This is the visible top skin of a cleaning boat's welded box. It closes two cable ears at the stern and frames the battery hatch.

Datum: x forward, y to port, on the centreline.

- The box is 712 wide. Its stern edge is at x = -498; the foredeck sheet begins at x = 474.
- The basket's well is open aft of x = 25, between y = ±279.
- The hatch lid covers x = 62 to 472 and y = ±335, with 3 mm corners, and must lift freely.
- Support: flanges 20 wide along the outer walls and along the well, one across the front of the well that ends at x = 61 and reaches over the ears to the outer flanges, and one 18 wide across each ear's stern. All are level.
- Four rubber rests, 30 x 22, at x = -385 and 42, y = ±294, each press with up to 120 N.
- Rain must stay out of the ears. Hands touch every edge.
- 100 a year.

One flat sheet can cover both ears, the strip ahead of the well and the margins beside the hatch, so no seam lies over the open part of an ear. I use 1 mm 5052, laser cut. Between the flanges over an ear it spans only about 37 mm, and the rests stand mostly on the flanges.

Welding such thin sheet along its edges would buckle it. It is bonded instead, and its underside is masked when it is powder coated.

The well's cut-out ends exactly at y = ±279 and x = 25, flush with the walls below, so the basket finds no ledge. Round the lid I leave 1 mm, and the corners grow from 3 to 4 mm to keep that gap even. The front ends stop at x = 473, 1 mm short of the foredeck. After cutting, a deburring brush breaks all edges for the hands. A brush doesn't blunt a square corner of 1 mm sheet, though, and the cut-outs would leave four: at x = -498, y = ±279, where hands reach into the well, and at x = 473, y = ±336. So they are rounded to 2 mm, like the outer ones.

The part in build123d (millimetres):

```python
"""Deck."""

from build123d import *

DECK_T = 1
HALF = 356
BOW_X = 728
STERN_TOP_X = -498
STERN_X = -540
WELL_HALF, BULKHEAD_X = 279, 25
FOREDECK_X = 474
BAY_LID_X, BAY_LID_HALF, LID_GAP = (62, 472), 335, 1


def middle(pair):
    return (pair[0] + pair[1]) / 2


def span(pair):
    return pair[1] - pair[0]


def patch(x, y, radius=0):
    """A rectangle between two pairs of limits."""
    with BuildSketch() as sketch:
        with Locations((middle(x), middle(y))):
            RectangleRounded(abs(span(x)), abs(span(y)), radius) if radius else Rectangle(abs(span(x)), abs(span(y)))
    return sketch.sketch


with BuildPart() as deck:
    with BuildSketch() as sheet:
        add(patch((STERN_TOP_X, FOREDECK_X - LID_GAP), (-HALF, HALF)))
        add(patch((STERN_X, BULKHEAD_X), (-WELL_HALF, WELL_HALF), 2), mode=Mode.SUBTRACT)
        add(patch((BAY_LID_X[0] - LID_GAP, BOW_X), (-BAY_LID_HALF - LID_GAP, BAY_LID_HALF + LID_GAP), 3 + LID_GAP), mode=Mode.SUBTRACT)
        for end in (0, -1):  # the four corners at the stern and the four at the foredeck, for the hands
            fillet(sheet.vertices().group_by(Axis.X)[end], 2)
    extrude(amount=DECK_T)

result = deck.part
```
